An aluminium drive unit hangs under a stainless steel flange in sea water. If the metals touch, the aluminium corrodes. Design the layer between them.

Both faces are flat, 130 x 166 mm with 15 mm corner radii. From their common centre, four steel spacers, 16 mm in diameter, pass through at 96 x 136 mm. They carry the screws' whole preload, and their length will be matched to your thickness. In the middle a spigot, 35 mm across, stands 3.5 mm down from the flange. An O-ring of 35 mm bore and 5 mm cord sits on it and keeps the sea out of the cable way; it must be squeezed by about a fifth between the two faces. Two boats a year.

The O-ring sets the thickness. Squeezing a 5 mm cord by a fifth leaves 4 mm, so the plate is 4 mm thick and acts as the stop. It also clears the 3.5 mm spigot, which therefore never reaches the aluminium.

The middle hole is 48 mm. The free ring is 45 mm across, and the space round the spigot is 6.5 x 4 mm, of which the cord fills about three quarters. It has room to spread when squeezed.

Acetal insulates, takes up little water and keeps its thickness. Since the spacers carry the preload, it is not left to creep under the screws.

The outline matches the two faces, so no bare edge of steel overhangs the aluminium. Four 16.5 mm holes pass the spacers with a little play. All of it is one flat profile, cut by laser from sheet with no further work.

The model, in build123d:

```python
"""Isolating plate."""

from build123d import *

SLEEVE_HOLE = 16.5
FLANGE_L = 130
FLANGE_W = 166
FLANGE_R = 15
POD_BOLTS = (96, 136)
SHIM_T = 4
SHIM_BORE = 48


def corners(length, width):
    return [(x * length / 2, y * width / 2) for x in (-1, 1) for y in (-1, 1)]


with BuildPart() as plate:
    with BuildSketch():
        RectangleRounded(FLANGE_L, FLANGE_W, FLANGE_R)
    extrude(amount=SHIM_T)
    Hole(SHIM_BORE / 2)
    with Locations(*corners(*POD_BOLTS)):
        Hole(SLEEVE_HOLE / 2)

result = plate.part
```
